A positioner's two columns are tied together near the floor by a beam that must come off for transport. The joint at each end of the beam is the piece wanted here; at four per cell that makes 800 a year.

Measured from the beam's axis:

- Beam: 120 by 120 mm box section with a 5 mm wall, welded to one side of the piece.
- Column: a face 250 mm wide, flat over its middle 218 mm, with M8 threads through its 8 mm wall at ±88 mm across and ±45 mm up and down.
- The column's foot plate lies 82 mm below the axis.
- A hex key must reach the screws beside the beam.
- The joint may see 500 N m of twist about the beam's axis.
- It has to sit flat on the column without being machined after welding.

The outline comes from the screws and the floor plate. At 216 by 150 mm the piece leaves at least 20 mm outside the screws' centres and stays 7 mm above the foot. The screws stand 28 mm outside the beam's wall, so a key fits past the weld.

The twist loads each screw with 500 / (4 × 0.099) = 1.3 kN sideways, which the clamped joint holds by friction.

I make it of 20 mm S235. Strength would allow less, but this face isn't milled after welding, and a thick plate is pulled less by the beam's fillets. The outline is laser cut with 6 mm corners and a 30 mm hole in the middle. The four 9 mm holes are drilled in a jig so that they match the column, and the edges are tumbled before welding.

The part in OpenSCAD (millimetres):

```openscad
// Beam plate.

$fn = 96;

CLEAR_8 = 9;  // clearance hole for M8
BEAM_PLATE = [216, 150, 20];
BEAM_SCREWS = [[-88, 88], [-45, 45]];
CORNER = 6;
BORE = 30;
eps = 0.01;

module oblong(size, radius) {
    offset(r = radius)
        square([size[0] - 2 * radius, size[1] - 2 * radius], center = true);
}

module drilled(diameter, depth) {
    translate([0, 0, -eps])
        cylinder(d = diameter, h = depth + 2 * eps);
}

module beam_plate() {
    difference() {
        linear_extrude(height = BEAM_PLATE[2])
            oblong(BEAM_PLATE, CORNER);

        drilled(BORE, BEAM_PLATE[2]);

        for (u = BEAM_SCREWS[0], v = BEAM_SCREWS[1])
            translate([u, v, 0])
                drilled(CLEAR_8, BEAM_PLATE[2]);
    }
}

beam_plate();
```
